- Stiff rim at the open end of a robot's connector box, to which the removable connector plate is screwed.
- Centre of the box is the origin.
- Walls: folded 4 mm 5052 sheet, 280 × 190 outside, welded air-tight to one side of the rim.
- Connector plate: 6 mm aluminium, 288 × 198, on a 2 mm rubber gasket. Ten M6 screws at (±129, ±84), (±43, ±84) and (±129, 0); they reach about 8 mm into the rim.
- A cable transit of 150 × 100 × 20 and a monitor of 90 × 90 × 46 must pass in through the opening.
- Air inside at up to 250 mbar must not escape past the screws.
- One to a robot, so 60 a year.

Air must not leak along the screws, so the threads are blind, and that sets the thickness. Ten millimetres of M6 thread, the tap's run-out and the drill point come to 14.5 mm; the rim is 16.

It is laser-cut from 5052-H32 plate, which welds to walls of the same alloy, and then tapped. The outline is 288 × 198 mm, flush with the connector plate and 4 mm proud of the walls for the weld.

The rim is 22 mm wide and leaves an opening of 244 × 154 mm, enough for transit and monitor. The screws stand 7 mm from the opening and 15 from the outside. Air that reached a screw's 6.6 mm hole in gasket and plate would escape under its head, so the seal that counts there is the 3.7 mm of gasket between hole and opening, not the broader part beyond. Squeezed from 2 to 1.7 mm, rubber of 50 Shore A presses on that strip with at least 0.3 MPa, over ten times the air's 0.025, so it holds; it must be free of nicks. The screws are 84 to 86 mm apart. At 250 mbar the air pushes on the opening with 0.94 kN, under 100 N a screw; their real work is to squeeze the gasket evenly.

CAD program (CadQuery, mm):

```python
"""Base box frame."""

import cadquery as cq

POINT = 0.3  # height of a 118 degree drill point, in diameters
LEAD = 1
PITCH = {4: 0.7, 5: 0.8, 6: 1, 8: 1.25, 10: 1.5, 12: 1.75, 16: 2, 20: 2.5}
JACKET, FRAME = 4, 16  # the frames' threads are blind, so that no air passes the gaskets
BEND_R, LAND, FRAME_WIDE = 5, 4, 22
BASE_BOX = (280, 190)
BASE_BOX_SPOTS = [(u * a, v * b) for u, v in ((129, 84), (43, 84)) for a in (1, -1) for b in (1, -1)] + [(129, 0), (-129, 0)]
THREAD, THREAD_DEPTH = 6, 10


def tap(d, depth):
    """The cutter of a blind tapped hole, with its mouth at the origin."""
    r = d / 2
    core, foot = r - PITCH[d] / 2, depth + 3 * PITCH[d]
    profile = [(0, LEAD), (r, LEAD), (r, -depth), (core, -depth), (core, -foot), (0, -foot - 2 * POINT * core)]
    return cq.Workplane("XZ").polyline(profile).close().revolve(360, (0, 0, 0), (0, 1, 0))


long, wide = (side + 2 * LAND for side in BASE_BOX)

window = (
    cq.Workplane("XY")
    .rect(long - 2 * FRAME_WIDE, wide - 2 * FRAME_WIDE)
    .extrude(FRAME)
    .edges("|Z")
    .fillet(6)
)

threads = (
    cq.Workplane("XY", origin=(0, 0, FRAME))
    .pushPoints(BASE_BOX_SPOTS)
    .eachpoint(tap(THREAD, THREAD_DEPTH).val(), useLocalCoordinates=True)
)

result = (
    cq.Workplane("XY")
    .rect(long, wide)
    .extrude(FRAME)
    .edges("|Z")
    .fillet(BEND_R + JACKET + LAND)
    .cut(window)
    .cut(threads)
)
```
